Where a drone's landing leg meets its arm, an upright bar 20 mm deep and 10 mm wide hangs between two 2 mm side plates. The plates' inner faces are 32 mm apart, so a gap is left on each side of the bar. Something must fill it, so that tightening the bolts does not pull the plates in.

Two M4 bolts, 40 mm apart along the bar and on its centre line, pass through everything. In a hard landing the leg is pushed fore and aft with 145 N, 590 mm below the middle of the joint. The plates should resist that as a pair, one pulled and one pushed. Each aircraft takes four, so 80 a year.

The gap is (32 − 20) / 2 = 6 mm, so the piece is a 6 mm thick block with no clearance. Any slack would let the bolts bend the thin plates before they clamp the bar.

The landing load makes 145 × 590 = 86 N·m. With the plates' middles 34 mm apart, that is 2.5 kN of pull in one and push in the other. The block keeps them at that distance.

I saw it from 6061-T6 flat bar and drill two 4.2 mm holes. It is 10 mm wide, flush with the upright. A length of 56 mm leaves 8 mm beyond each hole's centre, so the clamped faces reach past both bolts. It needs no other features.

CAD program (build123d, mm):

```python
"""Leg packer. Fills the gap between upright and gusset, so that the two gussets work as the flanges of one beam."""

from build123d import *

CLAMP_H = 16
LEG_W = 20
LEG_T = 10
GUSSET_BOLT_Z = (610, 570)
LEG_HOLE = 4.2
PACKER_L = 56
PACKER_T = CLAMP_H - LEG_W / 2
PACKER_Z = sum(GUSSET_BOLT_Z) / 2
LOW = (Align.CENTER, Align.CENTER, Align.MIN)
UP = (0, 0, 1)


def on(points, z):
    return [(x, y, z) for x, y in points]


def drill(points, way, d, depth):
    with Locations(*[Plane(p, z_dir=way) for p in points]):
        Cylinder(d / 2, depth, align=LOW, mode=Mode.SUBTRACT)


PACKER_HOLES = [(0, z - PACKER_Z) for z in GUSSET_BOLT_Z]

with BuildPart() as packer:
    Box(LEG_T, PACKER_L, PACKER_T, align=LOW)
    drill(on(PACKER_HOLES, 0), UP, LEG_HOLE, PACKER_T)

result = packer.part
```
